When parked, a refrigerant cart rests at the front on two bought rubber feet, and one of these lugs joins each foot to the frame, 4,000 a year in all. The frame tube there is 31.75 mm in diameter and runs across the cart with its underside 46.4 mm above the ground; the foot is 34 mm in diameter and 40 mm high, with an M8 stud 10 mm long on top, and its axis is 22 mm ahead of the tube's. The most a foot carries is 441 N, when a push on the handle of a cart of at most 90 kg takes the weight off its wheels.

A plate of 6.35 mm S235 fills the height between foot and tube. It is laser-cut, drilled and tapped M8, and its thickness gives the stud five turns of thread, so no nut is needed.

The stud comes 3.65 mm out of the top of the plate. Under the tube it would strike it; 22 mm ahead it passes clear.

The lug is 24 mm wide and 48 mm long with round ends, the front one concentric with the thread. It runs 14 mm behind the tube's axis, so it can be welded along both sides of the tube.

The foot's load bends the plate most at the line where it touches the tube: 441 N × 22 mm / 161 mm³ = 60 MPa, against a yield of 235 MPa.

The part in OpenSCAD (millimetres):

```openscad
// Foot lug.

$fn = 96;

M8 = [8, 1.25];
FOOT_AHEAD = 22;
LUG_T = 6.35;
eps = 0.01;

// A slot along y, by its overall length
module slot(length, width) {
    hull()
        for (side = [-1, 1])
            translate([0, side * (length - width) / 2])
                circle(d = width);
}

difference() {
    translate([0, FOOT_AHEAD / 2 - 1, 0])
        linear_extrude(LUG_T)
            slot(FOOT_AHEAD + 26, 24);

    translate([0, FOOT_AHEAD, -eps])
        cylinder(d = M8[0], h = LUG_T + 2 * eps);
}
```
